This shaft carries water at 3,000 bar, 47 L/min, up into a spray cross that turns at 1,200 rpm. From the underside of its thrust bearings, upward positive, it mates with three 20 mm bearings from 0 to 42 mm that should last 2,000 hours, a 20 mm lip seal at 57 to 64, a 20 mm slinger at 65 to 71 and the cross's M16 × 1.5 port with a 60 degree cone, whose mouth is at 86 and seat 22 mm deeper; below are a bonded 25 mm magnet ring at -35 to -8, a 20 mm bearing at -71 to -57, a 14 mm seal at -80 to -73 and the pressure seal at -118 to -108. The cross is tightened to 80 N m; 300 shafts a year.

The pressure seal's diameter sets the thrust, so the stem is only 6 mm: 300 N/mm² × 28.3 mm² is 8.5 kN, and the three bearings last about 2,900 hours. An 8 mm stem would cut that to some 500.

The 3.2 mm bore costs about 110 bar at this flow. A wider one would thin the stem, where the pressure already gives an equivalent stress near 840 MPa. That calls for hardened 420; soft stainless would yield.

The shaft is turned from gun-drilled bar. A 27 mm collar in the middle passes the thrust to the bearings. From it the diameters step down both ways, so magnet ring and lower bearing slide on from below and the thrust set from above.

Stem, seal tracks and bearing seats are ground after hardening. The top ends in a thread and a cone that seals metal on metal. Two flats, 17 mm across, just under the cross hold the shaft while the cross is tightened, so the torque doesn't reach the thin stem.

CAD program (CadQuery, mm):

```python
"""Rotor shaft. Hollow shaft that carries the water to the spray cross.
z points up to the cross; the origin lies 48 mm below the underside of the thrust bearings."""

import math
import cadquery as cq

SHAFT_SEAT = 20.01  # k5
GLUE_GAP = 0.05
B6204 = (20, 47, 14, 28.6)
UPPER_BEARING_Z = 48
STATOR_Z = 38
LOWER_BEARING_Z = -23
CAP_Z = -54
SHAFT_END = CAP_Z - 15
STEM_TOP = CAP_Z + 9
SHAFT_BORE = 3.2
SEAL_D = (6, 12)
LEAK_SEAL = (14, 30, 7)
HUB_Z = 134
SPANNER = 17
SPANNER_Z = (119, HUB_Z - 4)
SHAFT_PORT = (16, 1.5, 19, 22)
SEAT_D = 9.4
NOSE_D = 8.2
CONE = 0.5 / math.tan(math.radians(30))  # length of the cone for each mm of diameter
NOSE_SINK = (SEAT_D - NOSE_D) * CONE
SHAFT_TOP = HUB_Z + SHAFT_PORT[3] + NOSE_SINK


def spin(profile):
    """Revolves a list of (radius, z) about z."""
    return cq.Workplane("XZ").polyline(profile).close().revolve(360, (0, 0, 0), (0, 1, 0))


def nose(port):
    """The shaft's coned end, which seals in the cross's port, as (radius, distance from its tip)."""
    d, plain = port[0], port[0] - 2
    cone = (plain - NOSE_D) * CONE
    return [(NOSE_D / 2, 0), (plain / 2, cone), (plain / 2, cone + 0.8), (d / 2, cone + 1.8)]


def flats(body, r, low, high):
    """Mills two opposite faces, r from the axis."""
    cutters = (
        cq.Workplane("XY", origin=(0, 0, low))
        .pushPoints([(r + 2.5, 0), (-r - 2.5, 0)])
        .rect(5, 50)
        .extrude(high - low)
    )
    return body.cut(cutters)


def shaft_profile(stock=0):
    """stock: what the lathe leaves on the stem and the seats for the grinder."""
    r, low, magnet = SHAFT_BORE / 2, LOWER_BEARING_Z, (25 - GLUE_GAP) / 2
    stem, lip, seat = SEAL_D[0] / 2 + stock, LEAK_SEAL[0] / 2 + stock, SHAFT_SEAT / 2 + stock
    return [(r, SHAFT_END), (stem - 0.5, SHAFT_END), (stem, SHAFT_END + 1.5), (stem, STEM_TOP), (lip, STEM_TOP + 4), (lip, low), (9.5, low),
            (seat, low + 0.5), (seat, low + B6204[2]), (12, low + B6204[2]), (magnet, low + B6204[2] + 1), (magnet, STATOR_Z + 2),
            (13.5, STATOR_Z + 2), (13.5, UPPER_BEARING_Z), (seat, UPPER_BEARING_Z), (seat, SPANNER_Z[1] - 2), (9.3, SPANNER_Z[1]), (8, SPANNER_Z[1]),
            *[(a, SHAFT_TOP - b) for a, b in nose(SHAFT_PORT)[::-1]], (r, SHAFT_TOP)]


shaft = spin(shaft_profile())
result = flats(shaft, SPANNER / 2, *SPANNER_Z)
```
